This housing carries a robot wheel's bearings at the front of its gearbox. Distances run from the ring gear's front face toward the wheel. Two bearing outer rings, 47 across and 9 wide, stand at 10 to 19 and 21 to 30, both thrust toward each other. A 40 × 50 × 5 shaft seal runs on a 40 mm flange between 33 and 42. A carrier 43 across turns at 0 to 6. The ring gear has a 68.97 mm spigot, 5 long behind its face, with an O-ring; four M4 screws on a 61 mm circle pull it up, and two 4 mm dowels on that circle, at 45° to the screws, stand 4 out. A bracket with a 72 bore slides on from the wheel's side and sits from 13 in front to 3 behind. The turning hub starts at 43.5. The front bearing carries 2.8 kN, and 6.7 kN in a skid; the unit is hosed. Quantity: 2,000 a year.

Everything here is round and on one axis, so I turn it from thick C45 tube. Steel keeps the bearing seats tight, and the finished part is blackened.

Both outer rings press into 46.98 seats and stop on one 2 mm rib, so their spacing depends on a single feature. In front, the bore opens to 47.5, which lets the ring pass, then to 50 for the seal, against a shoulder. Behind, a 50 bore clears the carrier by 3.5. A thin skirt, 69 inside and 4.8 long, slips over the ring gear's spigot and closes on its O-ring.

The outside is 71.97 where the bracket sits and 71.5 toward the wheel, so the bracket slides on easily. The M4 heads and their sealing washers sit in the front face, 5.5 deep; their 7.5 recesses just fit between seal and outside, with 1.5 mm of wall. The front ends at 41, 2.5 short of the hub.

The part in FreeCAD (millimetres):

```python
"""Gearbox nose.

Z runs from the nose's front face away from the wheel; the ring gear's front face is at z = 41.
A station is a distance the same way from the wheel's outer face: the nose starts at station 13, the ring gear at 54.
"""

import math
import FreeCAD as App
import Part
from FreeCAD import Vector

SLIP = 0.03  # play of a pilot, taken off the shaft
CUP_SEAT = 0.02
LEAD = 0.5  # lead-in chamfer
CLEAR = {3: 3.4, 4: 4.3, 5: 5.3, 6: 6.6}  # clearance holes
COUNTERBORE = {3: 6.2, 4: 7.5, 5: 9.5, 6: 11}
DOWEL_D = 4
LONG_DOWEL_L = 35
NOSE_FRONT, GEARBOX_D = 13, 72
NOSE_RELIEF_D, NOSE_RELIEF_END = 71.5, 27  # leads the bracket on to its pilot
TIE_CIRCLE = 61
TIE_SUNK = 5.5
SEAL_D = 50
SEAL_W = 5
CUP_OUTSIDE = 47
CONE_W = 12
CUP_W = 9
CUP_RIB_D, CUP_RIB_W, CUP_RELIEF_D = 43, 2, 47.5  # both outer rings stop on one rib in the nose
BEARING_1 = 21
CUP_RIB = BEARING_1 + CONE_W
BEARING_2 = CUP_RIB + CUP_RIB_W
PRELOAD_T = 1  # the spacer behind the rear bearing, ground to suit for 0.02 of preload
CARRIER_T = 6
STAGE_PITCH = 16.5
CARRIER_2 = BEARING_2 + CONE_W + PRELOAD_T  # station of the output carrier's front face
CARRIER_1 = CARRIER_2 + STAGE_PITCH
RING_FRONT = CARRIER_2 + CARRIER_T
RING_BACK = CARRIER_1 + STAGE_PITCH
SKIRT_D, SKIRT_L, NOSE_ROOM_D = 69, 5, 50
DOWEL_ANGLES = (45, 225)


def polar(r, angle):
    return r * math.cos(math.radians(angle)), r * math.sin(math.radians(angle))


def circle_of(d, count, start=0):
    return [polar(d / 2, start + 360 * k / count) for k in range(count)]


GEARBOX_TIES = circle_of(TIE_CIRCLE, 4)
GEARBOX_DOWELS = [polar(TIE_CIRCLE / 2, a) for a in DOWEL_ANGLES]


def chamfered(points):
    """A contour whose points may carry a third number: the chamfer at that corner."""
    out = []
    for k, (a, b, *size) in enumerate(points):
        if not size:
            out.append((a, b))
            continue
        for c, d, *_ in (points[k - 1], points[(k + 1) % len(points)]):
            share = size[0] / math.hypot(c - a, d - b)
            out.append((a + (c - a) * share, b + (d - b) * share))
    return out


def half_section(points, origin=0):
    """The half section of a turned piece, from (diameter, station[, chamfer]) corners."""
    contour = chamfered([(d / 2, z - origin, *c) for d, z, *c in points])
    corners = [Vector(x, 0, z) for x, z in contour]
    return Part.Face(Part.makePolygon(corners + corners[:1]))


def drilled(d, depth):
    """A blind hole along +Z with the drill's point."""
    point = Part.makeCone(d / 2, 0, d / 2 / math.tan(math.radians(70)), Vector(0, 0, depth))
    return Part.makeCylinder(d / 2, depth).fuse(point)


CUP_BORE, SEAL_STOP = CUP_OUTSIDE - CUP_SEAT, NOSE_FRONT + SEAL_W
NOSE = [(SEAL_D, NOSE_FRONT, LEAD), (NOSE_RELIEF_D, NOSE_FRONT, 1), (NOSE_RELIEF_D, NOSE_RELIEF_END), (GEARBOX_D - SLIP, NOSE_RELIEF_END + 1),
        (GEARBOX_D - SLIP, RING_FRONT + SKIRT_L - 0.2, 0.3), (SKIRT_D, RING_FRONT + SKIRT_L - 0.2, LEAD),
        (SKIRT_D, RING_FRONT), (NOSE_ROOM_D, RING_FRONT, LEAD), (NOSE_ROOM_D, BEARING_2 + CUP_W + LEAD), (CUP_BORE, BEARING_2 + CUP_W + LEAD, LEAD), (CUP_BORE, BEARING_2),
        (CUP_RIB_D, BEARING_2), (CUP_RIB_D, CUP_RIB), (CUP_BORE, CUP_RIB), (CUP_BORE, CUP_RIB - CUP_W), (CUP_RELIEF_D, CUP_RIB - CUP_W - 1), (CUP_RELIEF_D, SEAL_STOP), (SEAL_D, SEAL_STOP)]
LONG_DOWEL_AT = (RING_FRONT + RING_BACK - LONG_DOWEL_L) / 2
LONG_DOWEL_HOLE = RING_FRONT - LONG_DOWEL_AT + 1

nose = half_section(NOSE, NOSE_FRONT).revolve(Vector(0, 0, 0), Vector(0, 0, 1), 360)
for x, y in GEARBOX_TIES:
    nose = nose.cut(Part.makeCylinder(CLEAR[4] / 2, RING_FRONT - NOSE_FRONT, Vector(x, y, 0)))
    nose = nose.cut(Part.makeCylinder(COUNTERBORE[4] / 2, TIE_SUNK, Vector(x, y, 0)))
dowel_hole = drilled(DOWEL_D, LONG_DOWEL_HOLE).rotated(Vector(0, 0, 0), Vector(1, 0, 0), 180)
for x, y in GEARBOX_DOWELS:
    nose = nose.cut(dowel_hole.translated(Vector(x, y, RING_FRONT - NOSE_FRONT)))

result = nose
Part.show(result)
```
